Two service openings in the rear wall of a bench tester give reach to plugs and drive belts. Each needs a cover, so we build 200 a year.

Measure from the centre of the opening. It is 144 mm wide and 78 mm high, in a flat, painted steel wall. Four M4 threads in the wall lie at ±81 mm across and ±33 mm up and down. The wall is free for 94 mm to each side, 49 mm upwards and 48 mm downwards.

Belts run and live parts lie behind, so no finger may get in. Warm air from the electrics, which draw 100 W at most, has to get out here. The wall is earthed, and the cover must be earthed through it.

It carries no load but a hand leaning on it, is wiped with alcohol, and comes off only with a tool.

This cover has to shut out fingers, let out air and stay earthed. A flat plate of 1.5 mm DC01 steel does that, laser cut and without a bend.

The threads lie 9 mm outside the opening at its sides, so the plate is 176 mm wide and laps the wall by 16 mm there. Above and below there are no screws, and a lap of 6 mm is enough; the height is 90 mm.

Air leaves through ten slots, 40 × 3 mm. A 3 mm slot stops a finger, and together they open about 10 × 118 = 1,180 mm². Their centre lies 12 mm below that of the plate.

Powder coating stands up to alcohol but insulates. The screws' seats are therefore masked and left bare, so each M4 screw connects the cover to the wall. The plate is small enough to tumble, which takes the burrs off every edge.

The model, in OpenSCAD:

```openscad
// Hatch cover. Earthed by its screws, whose seats are left bare.
// Origin on the wall, in the centre of the opening; Y points down, Z out of the wall.

$fn = 96;

CLEARANCE_M4 = 4.5;
SHEET = 1.5;
VENT_L = 40;
VENT_W = 3;
VENT_PITCH = 10;
VENT_COUNT = 10;
HATCH_VENTS = [[0, 12]];
HATCH_R = 6;
HATCH_COVER = [176, 90];
HATCH_SCREWS = [162, 66];

function corners_of(span, centre = [0, 0]) =
    [for (i = [-1, 1], j = [-1, 1]) centre + [i * span.x / 2, j * span.y / 2]];

module rounded_rectangle(size, r) {
    offset(r = r)
        square([size.x - 2 * r, size.y - 2 * r], center = true);
}

module drill(places, diameter) {
    for (p = places)
        translate(p)
            circle(d = diameter);
}

module slot(length, width) {
    hull()
        for (j = [-1, 1])
            translate([0, j * (length - width) / 2])
                circle(d = width);
}

module vents(centres) {
    for (c = centres, i = [0 : VENT_COUNT - 1])
        translate(c + [(i - (VENT_COUNT - 1) / 2) * VENT_PITCH, 0])
            slot(VENT_L, VENT_W);
}

module cover() {
    linear_extrude(height = SHEET)
        difference() {
            rounded_rectangle(HATCH_COVER, HATCH_R);
            drill(corners_of(HATCH_SCREWS), CLEARANCE_M4);
            vents(HATCH_VENTS);
        }
}

cover();
```
